We need the frame that holds a pleated filter in a robot vacuum's bin. Users throw the whole filter away when it clogs, so it must be cheap. Air rises through it.

Heights are from the floor of the filter's box.

- The box is 114 by 51.9 inside. Self-adhesive foam tape, 8 wide and 3 thick, goes round the frame and should be squeezed by a third.
- The pleated paper is 106 by 44.3 and 9 high. It is glued in from above.
- A flat mesh, 0.3 thick, is glued under the frame and must clear the box's floor.
- A lid is glued on top; its two legs, 1.6 thick, come down to 11.5 along the short sides, with outer faces 109.8 apart.

The frame carries only the airflow and the foam's squeeze. It meets dust and some damp. First-year quantity is 60,000.

Cheap and thin-walled means an injection moulding that opens straight up and down, in ABS, which glues well to paper, mesh and lid.

The outside is 110 by 47.9. That leaves 2 mm to the box all round, so the 3 mm foam is squeezed by a third. The frame starts at 0.5, which leaves 0.2 mm under the mesh, and ends at 11.5, where the lid's legs stand on its side walls. These are 1.6 mm thick, the same as the legs.

The floor is 1.5 mm thick and mostly open. A ledge round the edge, 2.9 mm wide inside the walls, gives the paper a glued seat. That alone doesn't seal it: the folds run parallel to the short sides, so the pleats end open along the long walls, 0.1 to 0.2 mm away from them, and air would slip past there. These ends must therefore be bedded in glue against both long walls, over the paper's full height of 9 mm. Two bars, 3 mm wide, cross the opening and keep paper and mesh from sagging. They cost 233 of 3,929 mm², about 6% of the area.

CAD program (CadQuery, mm):

```python
"""Filter frame. z is up; the floor of the filter's box lies at z = 43 (TANK_DECK)."""

import cadquery as cq

WALL = 2
DRAFT = 0.6  # degrees
FAR = 200  # long enough for the bars to cross the frame
SEAM = 41
TANK_FRONT = -35.9
TANK_DECK = SEAM + WALL
BOX_WALL = 2.2
SEAL_GAP = 2
FILTER_HALF, FILTER_Y, FILTER_Z, FILTER_H = 55, (-88, TANK_FRONT - BOX_WALL - SEAL_GAP), TANK_DECK + 0.5, 11


def filter_plan(by=0):
    width = 2 * (FILTER_HALF + by)
    depth = FILTER_Y[1] - FILTER_Y[0] + 2 * by
    return cq.Sketch().rect(width, depth).vertices().fillet(2 + max(by, -1))


def level(z):
    """A workplane at height z, centred on the filter."""
    return cq.Workplane("XY", origin=(0, sum(FILTER_Y) / 2, z))


frame = level(FILTER_Z).placeSketch(filter_plan()).extrude(FILTER_H, taper=DRAFT)
pocket = level(FILTER_Z + FILTER_H).placeSketch(filter_plan(-1.6)).extrude(1.5 - FILTER_H, taper=DRAFT)

bars = level(FILTER_Z).pushPoints([(-18, 0), (18, 0)]).rect(3, FAR).extrude(1.5)
windows = level(FILTER_Z).placeSketch(filter_plan(-4.5)).extrude(1.5).cut(bars)

result = frame.cut(pocket).cut(windows)
```
